- A lift-off cover for the battery locker on a pond boat's foredeck. One per boat, 200 boats a year.
- Datum: the midpoint between the latches, on a support bar whose top is level with the hatch's underside.
- Latches: two bought units, 119 to each side. Each has a 20 mm stem, 18 long between support bar and disc, and a 100 mm disc on top, with a sealing ring under it.
- Seal: a hollow strip 9 wide on the tray 4 below. Its middle line is a rectangle, 358 across the boat and 374 along it, centred 9 aft of the datum. It pushes up with about 430 N in all.
- Neighbours: posts 291 to each side and a wall 269 aft. Two battery vents, 22 across and 8 high, stand on the tray 110 to each side and 224 aft.
- Sun, rain and hosing. Bare hands lift it, so no sharp edges.

The latch stems set the depth: 18 mm from support bar to disc. Filling that with solid plastic would be heavy, and a thin flat sheet would bend away from the seal, since only two points hold it. I rotomould it in HDPE as a closed hollow panel with 3 mm skins. With their middles 15 mm apart, the skins would be about 19 times as stiff as the same plastic in one 6 mm sheet, if they couldn't slide over each other. Tied only by the rim and the latch wells, the panel would fall well short of that: with no tie at all, two 3 mm skins have a quarter of the sheet's stiffness. So the underside has 18 kiss-offs inside the seal: hollow cones 13 mm deep, 75 to 80 mm apart, that fuse with the top skin. They leave 5 mm for two skins of 3 mm, so the two must meet. The skins can still flex between the cones, so I don't count on the full 19 times. A simple mould suits 200 a year.

The plan is 426 × 416 mm. It covers the seal by about 30 mm at the sides and 7 mm at the aft edge, where the seal sits closest.

Two 26 mm wells pass right through for the latch stems, with 3 mm of room all round. Their walls join the two skins, so the latches don't squash the panel. The top edge has an 11 mm radius for hands and for an even moulded wall. Creep between the latches remains a risk for the seal.

The part in CadQuery (millimetres):

```python
"""Bow hatch. Shuts the battery locker. Its latches draw it onto a gasket on the power tray."""

import cadquery as cq

HANDS = (1, -1)  # port, starboard
BOW_HATCH = (426, 416, 18)
BOW_HATCH_WALL = 3
LATCH_X = 119
LATCH_STEM = 20
KISS_OFF = (22, 16, 13)  # hollow cones that tie the skins: across at mouth and tip, and depth
KISS_OFFS = [(x, y) for x in (-LATCH_X, -40, 40, LATCH_X) for y in (-150, -75, 0, 75, 150) if y or abs(x) < LATCH_X]  # the latch wells fill the two gaps


def bow_hatch_form(inset):
    length, width, height = (side - 2 * inset for side in BOW_HATCH)
    mouth, tip, depth = KISS_OFF
    # drawn from 1 under the hatch; in the room they reach through to the top skin
    cone = cq.Solid.makeCone(mouth / 2 + inset, tip / 2 + inset, depth + inset + 1, pnt=cq.Vector(0, 0, -1))
    cones = cq.Workplane("XY").pushPoints(KISS_OFFS).eachpoint(cone)
    return (
        cq.Workplane("XY", origin=(0, 0, inset))
        .box(length, width, height, centered=(True, True, False))
        .edges("|Z").fillet(32 - inset)
        .faces(">Z").edges().fillet(11 - inset)
        .faces("<Z").edges().fillet(6 - inset)
        .faces(">Z").workplane(origin=(0, 0, 0))
        .pushPoints([(hand * LATCH_X, 0) for hand in HANDS])
        .hole(LATCH_STEM + 6 + 2 * inset)
        .cut(cones)
        # the rims of the wells and cones, but not the blind tips
        .faces("<Z or >Z").edges("%CIRCLE").filter(lambda edge: edge.IsClosed())
        .fillet(6 - inset)
    )


result = bow_hatch_form(0).cut(bow_hatch_form(BOW_HATCH_WALL))
```
